This piece closes the spring well in a prosthetic shin from below, seats the spring and guides its sliding carrier. Depths are below the knee axis.
- Frame: M32 x 1.5 thread from 121 to 135 mm, with a 30.5 mm bore above it.
- Shin tube: 29.3 mm bore, its top end at 135 mm; it is fitted afterwards.
- Spring: 13 mm outside diameter, lower end at 168 mm, up to 200 N.
- Carrier: acetal, 16.8 mm in diameter; its lower end moves between 126 and 149 mm as the knee bends.
- A cross pin on the carrier comes down to 102.1 mm.
- It is fitted from below against the spring, and water must be able to drain out.
- Yearly need: 1,000.

The spring ends well below the frame's thread, so the plug becomes a long cup that hangs down inside the shin tube. It is 20 mm outside and 17 mm inside, which gives the carrier 0.2 mm of clearance. The rim stands at 105.5 mm, 3.4 mm under the cross pin's lowest point, so at least 18 mm of the carrier is always guided.

A collar with 10 mm of M32 x 1.5 thread holds it in the frame. The collar ends 1 mm above the tube, so the tube's seat stays free. The floor is 4 mm thick; 200 N asks little of it. Two 2.5 mm holes through the floor take a pin tool, and they also drain the cup and let air in and out as the carrier moves.

The floor's holes empty only the cup: round it, a closed collar leaves a trough 18.5 mm deep up to the rim, which holds about 7.7 ml of water. So two opposite 2.5 mm holes go right through the collar, parallel to the axis and 12.5 mm from it. They open into the shin tube's bore and stay at least 1.2 mm clear of both the thread and the cup's wall. They are drilled from above, where the drill has 18.5 mm of cup to pass, against 38 mm from below.

It is turned from 6061-T6 bar for low mass and hard anodised, because the carrier rubs in the bore at each step.

The model, in CadQuery:

```python
"""Spring plug."""

import cadquery as cq

SIDES = (1, -1)
PLUG_THREAD = 32
PLUG_RIM, PLUG_FLOOR, PLUG_END, PLUG_R = -105.5, -168, -172, 10
SPRING_PLUG = [(0, PLUG_END), (PLUG_R - 1, PLUG_END), (PLUG_R, PLUG_END + 1), (PLUG_R, -134), (15, -134), (PLUG_THREAD / 2, -133), (PLUG_THREAD / 2, -125), (15, -124), (PLUG_R, -124),
               (PLUG_R, PLUG_RIM), (9, PLUG_RIM), (8.5, PLUG_RIM - 1), (8.5, PLUG_FLOOR), (0, PLUG_FLOOR)]
PLUG_PIN_HOLES = [(s * 3, 0) for s in SIDES]  # for the two-pin tool; they also vent and drain
PLUG_DRAIN_HOLES = [(s * 12.5, 0) for s in SIDES]  # through the collar, to empty the trough round the cup

pin_holes = cq.Workplane("XY", origin=(0, 0, PLUG_END)).pushPoints(PLUG_PIN_HOLES).circle(2.5 / 2).extrude(6)
drain_holes = cq.Workplane("XY", origin=(0, 0, -124)).pushPoints(PLUG_DRAIN_HOLES).circle(2.5 / 2).extrude(-11)

result = (
    cq.Workplane("XZ")
    .polyline(SPRING_PLUG)
    .close()
    .revolve(360, (0, 0, 0), (0, 1, 0))
    .cut(pin_holes)
    .cut(drain_holes)
)
```
